A conveyor's level discharge hangs free from the top of its 41° incline, with the head shaft 990 mm past the knee. One plate on each side carries it: an estimated 360 N m on the gearmotor's side.

The datum is the corner of the rails' top faces. Distances run out along each arm, heights square to it, in mm. The plates lie on the rails' outsides.

- Rail holes, the same on both arms: 11 mm at 112 out, 20 and 62 below; 12 mm at 78 out, 19 and 116 below; 11 mm for a wheel's bolt at 103 out, 115 below.
- Middle return wheel, M10: on the bisector, 133.6 below.
- Bend roller's axle, M8: on the bisector, 53.9 below. It presses down along the bisector with an estimated 550 N, and must shift 3 each way, square to that, to steer the belt.
- Cover screws M5: 105 out, 36 above.

Dry hall, two shifts. 120 a year.

Slip is the danger here, more than strength. Rail and plate both have 11 mm holes for the M10 bolts, so at each bolt they can shift 1 mm on each other. If the top bolt gives one way and the lowest the other, that is 2 mm over the 95 mm between them, and would drop the head shaft, some 880 mm further on, by about 19 mm. Slip on the incline's arm would about double that. So each arm also gets two 12 mm spring pins, which sit without play. They are 97 mm apart and take 360/0.097 = 3.7 kN each.

The plate is 6 mm S235. A pin presses on it with 3,700/(12 × 6) = 51 N/mm². Across the pins' holes the plate is 202 deep, and 360 N m bends it with only about 10 N/mm².

The roller's hole is a slot for 3 mm of shift each way. It lies square to the belt's load, so the load does not push the screw along it.

The plate is flat and its holes are plain, so one plate fits either side. Both arms are alike, so it can't be fitted the wrong way round. The outline and bolt holes are laser cut. The pin holes are drilled in a jig and plugged during powder coating, to keep their size.

The model, in FreeCAD:

```python
"""Upper knee plate."""

import math
import FreeCAD as App
import Part
from FreeCAD import Vector

SLOPE = 41
BELT_T = 3
BELT_N = -3  # its carrying face
ROLLER_D = 89
PLATE_T = 6
UPPER_PLATE = (-140, 140, 52, -150, -150)
PLATE_R, HEEL_R = 4, 60
UPPER_BOLTS = [(s, n) for s in (-112, 112) for n in (-20, -62)]
UPPER_PINS = [(s, n) for s in (-78, 78) for n in (-19, -116)]  # they carry the overhung head, 360 N m on the motor's side
PIN_D = 12
TAB_HOLE = 16
UPPER_TABS = (-105, 105)
WHEEL_ARC = 160  # the three wheels of a knee stand on this radius
RETURN_N = -115  # axes of the two outer return wheels, from the rails' top faces
ROLLER_TRIM = 3  # each way at each end of the upper bend roller, which steers the belt
CLEAR = {4: 4.5, 5: 5.5, 6: 6.6, 8: 9, 10: 11, 12: 13.5}
BED_N = BELT_N - BELT_T
HALF_SLOPE = math.radians(SLOPE / 2)
UPPER = -1  # the way a knee turns
UPPER_AXIS = Vector(0, 0, (BED_N - ROLLER_D / 2) / math.cos(HALF_SLOPE))


def knee_point(s, n):
    """A place on either arm of a knee, in the plane of its plate; s = 0 is the mitre."""
    if s == 0:
        return Vector(0, 0, n / math.cos(HALF_SLOPE))
    a = UPPER * math.copysign(HALF_SLOPE, s)
    return Vector(0, s * math.cos(a) - n * math.sin(a), s * math.sin(a) + n * math.cos(a))


def knee_wheels():
    centre = (RETURN_N + UPPER * WHEEL_ARC) / math.cos(HALF_SLOPE)
    return [Vector(0, WHEEL_ARC * math.sin(a), centre - UPPER * WHEEL_ARC * math.cos(a)) for a in (-HALF_SLOPE, 0, HALF_SLOPE)]


def holes(d, points):
    return [Part.makeCylinder(d / 2, 2 * PLATE_T, p - Vector(PLATE_T, 0, 0), Vector(1, 0, 0)) for p in points]


def rounded_face(corners):
    """A polygon from (point, corner radius) pairs."""
    arcs = []
    for i, (p, r) in enumerate(corners):
        u = (corners[i - 1][0] - p).normalize()
        v = (corners[(i + 1) % len(corners)][0] - p).normalize()
        half = u.getAngle(v) / 2
        t = r / math.tan(half)
        middle = p + (u + v).normalize() * (r / math.sin(half) - r)
        arcs.append((p + u * t, middle, p + v * t))
    edges = []
    for i, arc in enumerate(arcs):
        edges.append(Part.Arc(*arc).toShape())
        edges.append(Part.LineSegment(arc[2], arcs[(i + 1) % len(arcs)][0]).toShape())
    return Part.Face(Part.Wire(edges))


def knee_plate(sizes, bolts, tabs):
    """The origin is the corner of the rails' top faces, in the middle of the plate's thickness; z is the mitre."""
    before, after, top, low_before, low_after = sizes
    heel = Vector(0, UPPER * (low_before - low_after) / (2 * math.sin(HALF_SLOPE)), (low_before + low_after) / (2 * math.cos(HALF_SLOPE)))
    outline = rounded_face([
        (knee_point(before, top), PLATE_R),
        (knee_point(before, low_before), PLATE_R),
        (heel, HEEL_R),
        (knee_point(after, low_after), PLATE_R),
        (knee_point(after, top), PLATE_R),
        (knee_point(0, top), PLATE_R),
    ])
    outline.translate(Vector(-PLATE_T / 2, 0, 0))
    plate = outline.extrude(Vector(PLATE_T, 0, 0))
    cutters = holes(CLEAR[10], [knee_point(s, n) for s, n in bolts] + knee_wheels())
    cutters += holes(6, [knee_point(s, top - TAB_HOLE) for s in tabs])
    return plate.cut(cutters)


plate = knee_plate(UPPER_PLATE, UPPER_BOLTS, UPPER_TABS)
plate = plate.cut(holes(PIN_D, [knee_point(*at) for at in UPPER_PINS]))

# the slot lies square to the belt's load on the roller
r = CLEAR[8] / 2
slot = Part.Face(Part.Wire([
    Part.LineSegment(Vector(0, -ROLLER_TRIM, -r), Vector(0, ROLLER_TRIM, -r)).toShape(),
    Part.Arc(Vector(0, ROLLER_TRIM, -r), Vector(0, ROLLER_TRIM + r, 0), Vector(0, ROLLER_TRIM, r)).toShape(),
    Part.LineSegment(Vector(0, ROLLER_TRIM, r), Vector(0, -ROLLER_TRIM, r)).toShape(),
    Part.Arc(Vector(0, -ROLLER_TRIM, r), Vector(0, -ROLLER_TRIM - r, 0), Vector(0, -ROLLER_TRIM, -r)).toShape(),
]))
slot.translate(UPPER_AXIS - Vector(PLATE_T, 0, 0))
plate = plate.cut(slot.extrude(Vector(2 * PLATE_T, 0, 0)))

result = plate
Part.show(result)
```
